Upper half of a hand tube cutter's turning head. Datum: head axis, z 0 at the joint, X along the feed. Tube of 6 to 22 mm enters from −Y to y −1.5.

- Handle: radius 32.5, face z 12.65; its groove, radius 22 to 23.9 up to z 16.2, carries the head.
- Roller pins 3x20, centred on z 0, at (−15, −6.9) and (−15, 3.9), 280 N each; rollers 15 long.
- Carrier: z ±8.35, to y 24.5, slides 20 mm; 8 mm groove at y 17, floor z 6.8; key sweeps x −13.5 to 15.5, y 21 to 23.5, to z 10.3.
- Feed screw: 5 mm, y 17, pulls 400 N toward +X; collar 8.5x2 at x −20, washer 10x1; 22 mm knob beyond x −25.5.
- Pawls: 4.5 square, radius 27.75, −42 and −147 degrees; 1.2 shoulder.
- Lower half: 2.5x2 pegs at (−17, 24.5), (17.5, −23.8); M3x16 screws, radius 28, 90 and 235 degrees.

50,000 yearly.

So many faces in one piece call for a casting. I use zinc, die cast, and machine only the two M3 threads and the reamed 3.02 mm pin seats.

A 4 mm plate, z 8.5 to 12.5, carries everything. On its outside a rib 1.7 mm thick and 3.3 high runs in the handle's groove. Inside, a 7.7 mm rib guides the carrier with 0.3 mm of play, and a slot beside it takes the key and stops the opening stroke.

The collar and washer sit in a 3.4 mm pocket. The 3.3 mm wall on its +X side takes this half's share of the 400 N. Roller bosses at z 7.7 leave the rollers 0.2 mm at this end.

Each pawl pocket has a sloping ledge that catches the shoulder, so the pawl can't fall out. The rim is cut away round the knob for the fingers.

One peg hole is round, 2.6 mm. The other is a slot, 2.6 by 3, in line with the pegs, so scatter in their distance doesn't jam the halves.

The part in build123d (millimetres):

```python
"""Upper cassette."""

from functools import cache
from math import cos, radians, sin, tan
from build123d import *

PLAY, END_PLAY = 0.2, 0.3
SLIDE_PLAY = 0.3  # the feed slide runs as cast, from dies that hold 0.05 in a half and 0.2 across the parting
SEAM = 0.3
ROOT_R = 0.4
CAST_DRAFT = 1.5
HEAD_R = 32.5
LAND_R = 22
PLATE_IN, PLATE_OUT = 8.5, 12.5  # the cassette's side plates
CASSETTE_R = HEAD_R
TUBE_Y, THROAT_R, JAW_LEFT, JAW_RIGHT = -1.5, 14, -12, 15  # takes EN 1057 tube of 6 to 22 mm
LEFT_TIP_Y, WINDOW_ANGLE = -19.5, -29
WINDOW_SLANT, BLOCK_X, BLOCK_Y = -18, -14.5, 10.3
NOTCH_X, NOTCH_Y, NOTCH_ANGLE = -25, -9, 33  # finger room round the knob
RIM_WALL, RING_WALL, RING_H, RING_GAP = 2.5, 1.7, 3.3, 33
POST_R, POST_D = 28, 13.5
SCREW_ANGLES = (90, 235)
SCREW_D = 3
TAP_DRILL, TAP_DEPTH, DRILL_DEPTH = 2.5, 7.5, 9
PEGS, PEG_D, PEG_H = [(-17, 24.5), (17.5, -23.8)], 2.5, 2
PEG_HOLE, PEG_FLOAT = PEG_D + PLAY / 2, 0.2  # the jaw's hole is drawn out each way, in line with the pegs
ROLLER_L = 15
ROLLER_X, ROLLER_SPAN, ROLLER_BOSS_Z = -15, 10.8, ROLLER_L / 2 + PLAY
ROLLERS = [(ROLLER_X, TUBE_Y + side * ROLLER_SPAN / 2) for side in (-1, 1)]
ROLLER_PIN_D = 3
ROLLER_PIN_L = 20
PIN_SEAT_D, PIN_SEAT_DEPTH, PIN_SEAT_MOUTH = 3.02, 2.8, 3.8  # reamed
TEETH = 24
STEP = 360 / TEETH
PAWL_R, PAWL_ANGLES = 27.75, [-42 - teeth * STEP for teeth in (0, 7)]  # further apart than the mouth is wide
PAWL_W = 4.5
PAWL_STEP = 1.2
PAWL_SHOULDER_Z = 5.5
WHEEL_X, FEED_OUT, FEED_IN = 19, 2, 18
FEED_D = 5
FEED_Y = 17
COLLAR_X = -20
COLLAR_L = 2
WASHER_D = 10
WASHER_T = 1
BOX_BACK = 26
GUIDE_W, GUIDE_Z = 8, 6.8
KEY_END, KEY_L, KEY_W, KEY_Z = -5.5, 9, 2.5, 10.3


def near(shapes, *points):
    return [shapes.sort_by_distance(point)[0] for point in points]


def flats(part):
    return part.faces().filter_by(Axis.Z).sort_by(Axis.Z)


def polar(r, angle):
    return r * cos(radians(angle)), r * sin(radians(angle))


def drafted(plan, z0, z1, angle=CAST_DRAFT):
    """A plan drawn from z0 to z1, narrowing on the way."""
    with BuildPart() as prism:
        for face in plan.faces():
            with BuildPart() as one:
                extrude(face, abs(z1 - z0), dir=(0, 0, 1))
                draft(one.faces().sort_by(Axis.Z)[1:-1], Plane.XY, angle)
        if z1 < z0:
            mirror(about=Plane.XY, mode=Mode.REPLACE)
    return Pos(0, 0, z0) * prism.part


def pins(places, d, z0, z1, angle=CAST_DRAFT):
    """Drafted round bosses, or the cores of holes."""
    with BuildSketch() as plan:
        with Locations(places):
            Circle(d / 2)
    return drafted(plan.sketch, z0, z1, angle)


def blunt(plan, z0, z1):
    """A drafted key, or the core of a slot, with its end rounded."""
    with BuildPart() as prism:
        add(drafted(plan, z0, z1, 1))
        fillet(flats(prism)[-1].edges(), SEAM)
    return prism.part


def cassette_plan():
    with BuildSketch() as plan:
        Circle(CASSETTE_R)
        with Locations((JAW_RIGHT - THROAT_R, TUBE_Y)):
            Circle(THROAT_R, mode=Mode.SUBTRACT)
        with Locations((JAW_LEFT, TUBE_Y)):
            Rectangle(JAW_RIGHT - JAW_LEFT, 40, align=(Align.MIN, Align.MAX), mode=Mode.SUBTRACT)
        slope = Vector(NOTCH_X, NOTCH_Y) - Vector(polar(20, NOTCH_ANGLE))
        Polygon((NOTCH_X, NOTCH_Y), (NOTCH_X, CASSETTE_R), (slope.X, CASSETTE_R), slope, align=None, mode=Mode.SUBTRACT)
        fillet(near(plan.vertices(), (JAW_LEFT, -7), (NOTCH_X, NOTCH_Y), (NOTCH_X, FEED_Y), slope), 3)
        fillet(near(plan.vertices(), (JAW_LEFT, -CASSETTE_R), (JAW_RIGHT, -CASSETTE_R)), 0.8)
    return plan.sketch


def post_plan():
    """The walls and posts between the plates."""
    with BuildSketch() as posts:
        Circle(CASSETTE_R + 1)
        Circle(CASSETTE_R - RIM_WALL, mode=Mode.SUBTRACT)
        with Locations([polar(POST_R + 1, angle) for angle in (SCREW_ANGLES[0], PAWL_ANGLES[1])]):
            Circle(POST_D / 2)
        with Locations((BLOCK_X, TUBE_Y + BOX_BACK + 0.5)):  # the carrier's way
            Rectangle(60, 60, align=(Align.MIN, Align.MAX), mode=Mode.SUBTRACT)
        with Locations((NOTCH_X + RIM_WALL, 0)):
            Rectangle(20, 30, align=(Align.MAX, Align.CENTER))
        with Locations((0, LEFT_TIP_Y)):
            Rectangle(40, 20, align=Align.MAX)
        with Locations(polar(CASSETTE_R, WINDOW_ANGLE)):
            Rectangle(40, 30, rotation=WINDOW_SLANT, align=(Align.CENTER, Align.MAX))
        with Locations((BLOCK_X, BLOCK_Y)):  # the feed screw's bearing
            Rectangle(20, 20, align=(Align.MAX, Align.MIN))
        add(cassette_plan(), mode=Mode.INTERSECT)
        fillet([corner for corner in posts.vertices() if corner.Y > LEFT_TIP_Y - 1 and corner.X > NOTCH_X + 1], 0.6)
    return posts.sketch


def key_slot():
    # Deepens the guide's back flank; its end stops the opening stroke
    with BuildSketch() as plan:
        with Locations((WHEEL_X + FEED_OUT + KEY_END, FEED_Y + (GUIDE_W - SLIDE_PLAY) / 2)):
            RectangleRounded(FEED_OUT + FEED_IN + KEY_L + PLAY, KEY_W + 2 * PLAY, ROOT_R, align=(Align.MAX, Align.MIN))
    return blunt(plan.sketch, PLATE_IN, KEY_Z + PLAY)


def roller_pin_cores():
    return pins(ROLLERS, ROLLER_PIN_D - 0.6, ROLLER_BOSS_Z, ROLLER_PIN_L / 2)


def pawl_cores():
    # The ledge in each pocket keeps the pawl in while it crosses the handle's mouth
    side, lean = PAWL_W / 2 + PLAY / 2, tan(radians(1))
    with BuildSketch() as plan:
        with Locations((0, side + PLATE_OUT * lean)):
            RectangleRounded(2 * (side + PLATE_OUT * lean), 2 * side + PAWL_STEP + (PLATE_OUT + PAWL_SHOULDER_Z) * lean,
                             ROOT_R, align=(Align.CENTER, Align.MAX))
    with BuildPart() as core:
        add(drafted(plan.sketch, 0, PLATE_OUT, 1))
        with BuildSketch(Plane.YZ):
            top = PAWL_SHOULDER_Z + PAWL_STEP - PLAY
            Polygon((-PAWL_W / 2 - PAWL_STEP - 1, PAWL_SHOULDER_Z - 1), (-PAWL_W / 2 - PLAY, top), (-side, PLATE_OUT),
                    (-PAWL_W, PLATE_OUT), align=None)
        extrude(amount=PAWL_W, both=True, mode=Mode.SUBTRACT)
    with BuildPart() as cores:
        with Locations([Rot(0, 0, angle) * Pos(PAWL_R, 0) for angle in PAWL_ANGLES]):
            add(core.part)
    return cores.part


@cache
def cassette_half(machined):
    """What both halves share, drawn as the upper one."""
    plan = cassette_plan()
    with BuildSketch() as ring:  # runs between the cheek's land and tooth track
        Circle(LAND_R + PLAY / 2 + RING_WALL)
        Circle(LAND_R + PLAY / 2, mode=Mode.SUBTRACT)
        Rectangle(RING_GAP, 40, align=(Align.CENTER, Align.MAX), mode=Mode.SUBTRACT)
        fillet(ring.vertices(), 0.7)
    with BuildSketch() as guide:
        with Locations((BLOCK_X - 1, FEED_Y)):
            Rectangle(60, GUIDE_W - SLIDE_PLAY, align=(Align.MIN, Align.CENTER))
        add(plan, mode=Mode.INTERSECT)
    with BuildSketch() as thrust:  # the pocket for collar and washer
        with Locations((COLLAR_X + WASHER_T / 2, FEED_Y)):
            RectangleRounded(COLLAR_L + WASHER_T + 0.4, WASHER_D + 0.5, ROOT_R)
    with BuildPart() as half:
        add(drafted(post_plan(), PLATE_IN, 0, 1))
        add(pins([(0, 0)], 3 * CASSETTE_R, PLATE_IN, PLATE_OUT))  # the plate, trimmed once the roots are round
        fillet(flats(half)[-2].inner_wires().edges(), ROOT_R)
        add(drafted(plan, PLATE_IN, 0, 1) + drafted(plan, PLATE_IN, PLATE_OUT), mode=Mode.INTERSECT)
        chamfer(half.edges().group_by(Axis.Z)[0], SEAM)
        chamfer(half.edges().group_by(Axis.Z)[-1], SEAM)
        add(drafted(ring.sketch, PLATE_OUT, PLATE_OUT + RING_H))
        fillet(flats(half)[-2].inner_wires().edges(), ROOT_R)
        add(drafted(guide.sketch, PLATE_IN, GUIDE_Z + SLIDE_PLAY / 2, 1))
        add(pins(ROLLERS, ROLLER_PIN_D + 2.5, PLATE_IN, ROLLER_BOSS_Z))
        add([key_slot(), roller_pin_cores(), pawl_cores()], mode=Mode.SUBTRACT)
        chamfer([edge for face in flats(half).group_by(Axis.Z)[0] for edge in face.inner_wires().edges()], SEAM)
        add(blunt(thrust.sketch, 0, PLATE_IN), mode=Mode.SUBTRACT)
        with Locations(Location((COLLAR_X, FEED_Y, 0), (0, 90, 0))):
            Hole((FEED_D + END_PLAY) / 2)
        if machined:
            with Locations([Location((*place, ROLLER_BOSS_Z), (180, 0, 0)) for place in ROLLERS]):
                CounterSinkHole(PIN_SEAT_D / 2, PIN_SEAT_MOUTH / 2, PIN_SEAT_DEPTH, 90)
    return half.part


def screw_places():
    return [polar(POST_R, angle) for angle in SCREW_ANGLES]


def peg_sockets():
    # The round hole locates the halves at the feed's bearing; the slot in the jaw only keeps them from turning
    bearing, jaw = map(Vector, PEGS)
    with BuildSketch() as plan:
        with Locations(bearing):
            Circle(PEG_HOLE / 2)
        SlotCenterPoint(jaw, jaw + (jaw - bearing).normalized() * PEG_FLOAT, PEG_HOLE)
    return drafted(plan.sketch, 0, 3 * PEG_H)


machined = True

with BuildPart() as half:
    add(cassette_half(machined))
    add(peg_sockets(), mode=Mode.SUBTRACT)
    add(pins(screw_places(), 2.1, 0, 6), mode=Mode.SUBTRACT)
    if machined:
        with Locations(screw_places()):
            Cylinder(SCREW_D / 2, 2 * TAP_DEPTH, mode=Mode.SUBTRACT)
            Cylinder(TAP_DRILL / 2, 2 * DRILL_DEPTH, mode=Mode.SUBTRACT)

result = half.part
```
